- Catches metal vapour from the arc in a vacuum interrupter before it coats the ceramic tube. It floats electrically and touches neither electrode.
- Datum: the tube's lower end, z = 0.
- Tube: bore Ø74, narrowing to Ø67.5 at z = 53 to 55. Above that a metallised cone, 25° to the axis, opens to the bore again. This part is lowered in from above, centred and brazed there.
- Contacts: Ø52, z = 56 to 102 when shut. They part at z = 79; the upper one rises 13 mm at most.
- Above them a Ø46 screen moves with the upper contact.
- Live end shields reach z = 13 from below and z = 148 from above.
- Keep 6 mm from both electrodes; 85 kV impulse.
- Near 780 °C in brazing, metal grows more than the tube.
- 20,000 a year.

The shield is a drawn tube of 0.91 mm oxygen-free copper. Copper spreads the arc's heat quickly and is ductile enough to have its rims rolled.

It is 80 mm high, from z = 42 to 122, so it reaches well past the gap both ways and stays more than 25 mm from the end shields. The upper part is Ø71, 1.5 mm clear of the ceramic and 8.6 mm from the contacts. The lower part is necked to Ø66, which passes the Ø67.5 ledge.

Between the two, a 25° cone matches the ledge. It carries and centres the shield, and in the furnace the growing copper rides up it without pressing the ceramic apart.

Cut edges would concentrate the field. Both rims are therefore rolled inward through 250° to an outer radius of 2.5 mm. The upper roll comes closest to an electrode: it is Ø61 inside, 7.5 mm from the moving Ø46 screen.

The model, in CadQuery:

```python
"""Vapour shield; z = 0 is its lower rim, 42.4 mm above the tube's lower end."""

from math import cos, radians, sin, tan
import cadquery as cq

DRAW_RADIUS = 2.5
LEDGE_ANGLE = 25  # the ledge's metallised cone centres and carries the vapour shield
LEDGE_RISE = 1 / tan(radians(LEDGE_ANGLE)) / 2  # for each millimetre of diameter
SHIELD_D, SHIELD_NECK_D, SHIELD_H, SHIELD_NECK_H, SHIELD_T = 71, 66, 80, 11, 0.91  # vapour shield
CURL_R = 2.5
CURL_ANGLE = 250


def arc_points(bend, offset):
    """The start, middle and end of a bend, offset to the right of the middle line."""
    (x, z), radius, start, end = bend
    r = radius + offset if end > start else radius - offset
    angles = [radians(a) for a in (start, (start + end) / 2, end)]
    return [(x + r * cos(a), z + r * sin(a)) for a in angles]


def round_sheet(bends, t):
    """A round shell of sheet, from the bends of its middle line."""
    right = [arc_points(bend, t / 2) for bend in bends]
    left = [arc_points(bend, -t / 2)[::-1] for bend in reversed(bends)]
    profile = cq.Workplane("XZ").moveTo(*left[-1][-1])
    for start, middle, end in right + left:
        profile = profile.lineTo(*start).threePointArc(middle, end)
    return profile.close().revolve(360, (0, 0, 0), (0, 1, 0))


def shield_wall(top):
    """The corners of the vapour shield's middle line, from its lower curl up."""
    neck, r = (SHIELD_NECK_D - SHIELD_T) / 2, (SHIELD_D - SHIELD_T) / 2
    z = SHIELD_NECK_H + SHIELD_T / 2 * tan(radians(LEDGE_ANGLE / 2))
    return [(neck, CURL_R), (neck, z), (r, z + LEDGE_RISE * (SHIELD_D - SHIELD_NECK_D)), (r, top)]


wall = shield_wall(SHIELD_H - CURL_R)
curl = CURL_R - SHIELD_T / 2
draw = DRAW_RADIUS * SHIELD_T
setback = draw * tan(radians(LEDGE_ANGLE / 2))  # from a corner to the start of its bend

# centre, radius, start angle and end angle of each bend
bends = [
    ((wall[0][0] - curl, wall[0][1]), curl, -CURL_ANGLE, 0),
    ((wall[1][0] + draw, wall[1][1] - setback), draw, 180, 180 - LEDGE_ANGLE),
    ((wall[2][0] - draw, wall[2][1] + setback), draw, -LEDGE_ANGLE, 0),
    ((wall[3][0] - curl, wall[3][1]), curl, 0, CURL_ANGLE),
]

result = round_sheet(bends, SHIELD_T)
```
